Four uprights join a delivery robot's deck to the rim plate round its cargo opening. With the deck's top as zero, the rim's underside is at 418 mm; an M8 screw comes through each plate on the upright's axis, reaching 15 mm in from the deck and 17 mm from the rim. An M5 screw at 134 mm holds the cargo floor, from behind on the front pair and from ahead on the rear pair. The front pair also carries a bulkhead on its forward face, by M5 screws at 173 and 353 mm. A 30 kg load at 3 g puts 221 N on each floor screw, in any direction. The space is sheltered but humid, and 400 are needed a year.

A sawn 20 mm square bar of 6061-T6 does this with no tooling: flat faces for the sheets, square ends for the plates, and threads in the bar itself. It is 418 mm long.

Each end is tapped M8, 19 mm deep, so the 17 mm of screw from the rim does not bottom. That leaves 6 mm of metal between the thread and each face.

The three M5 holes, at 134, 173 and 353 mm, are tapped right through. A screw can then enter from either face, and one part serves all four places; the rear pair simply leaves the upper two holes empty.

Strength is not the limit. If the upright stood alone, 221 N at 134 mm would give 29.6 N m at the foot. Over a section modulus of about 1,310 mm³ that is 23 MPa, roughly a tenth of the alloy's yield. The threads and seating faces set the 20 mm section.

CAD program (CadQuery, mm):

```python
"""Upright."""

import cadquery as cq

TUB_Z = 238
WALL = 4
DECK_Z = TUB_Z + WALL
DECK_T = 5
DECK_TOP = DECK_Z + DECK_T
POST = 20
POST_THREAD = 19
RIM_PLATE_Z = 665
POST_HOLES_Z = (381, 420, 600)

length = RIM_PLATE_Z - DECK_TOP

result = (
    cq.Workplane("XY")
    .rect(POST, POST)
    .extrude(length)
    .cut(cq.Workplane("XY").circle(8 / 2).extrude(POST_THREAD))
    .cut(cq.Workplane("XY", origin=(0, 0, length)).circle(8 / 2).extrude(-POST_THREAD))
    .cut(
        cq.Workplane("YZ", origin=(-POST / 2, 0, 0))
        .pushPoints([(0, z - DECK_TOP) for z in POST_HOLES_Z])
        .circle(5 / 2)
        .extrude(POST)
    )
)
```
